Rollers carry a lifter's column up its mast, but they don't guide it sideways. This small piece does: it turns with the roller and rubs on the web of the mast's channel. The roller's inner face is 2.5 mm from the web and flat out to a diameter of 50 mm. Its bore is 30 mm in diameter and 15.5 mm deep, and a sealed bearing on its axle closes the far end. Someone leaning on a raised cylinder can press one button against the painted web with up to 500 N. The gap to the web should stay under 1 mm, and nobody will grease it. There are four on each lifter, or 1,600 a year.

A dry rub on paint calls for a plastic with low friction, and acetal can be turned from bar to a press fit.

The head is 2 mm thick, which leaves 0.5 mm of play to the web. At 34 mm diameter it covers the edge of the bore and rests on the roller's face, so side thrust goes straight into the steel. Spread over the head's face, 500 N is less than 0.6 MPa.

The spigot is 30.1 mm in a 30 mm bore and holds by that 0.1 mm of interference. It is 10 mm long and stops short of the bearing, and a 0.8 mm chamfer starts it. Once the axle enters the bearing, the bore is closed, and air trapped as the roller slides on could push the button back out. A 6 mm hole through the middle lets it escape.

The model, in CadQuery:

```python
"""Thrust button. Its spigot sits in the roller's bore, and its head looks down."""

import cadquery as cq

BUTTON_D, BUTTON_T, SPIGOT_D, SPIGOT_L, BUTTON_VENT = 34, 2, 30.1, 10, 6  # it guides sideways on the mast's web
LEAD_IN = 0.8

result = (
    cq.Workplane("XY")
    .circle(BUTTON_D / 2)
    .extrude(-BUTTON_T)
    .union(cq.Workplane("XY").circle(SPIGOT_D / 2).extrude(SPIGOT_L))
    .faces(">Z")
    .edges()
    .chamfer(LEAD_IN)
    .faces(">Z")
    .workplane()
    .hole(BUTTON_VENT)
)
```
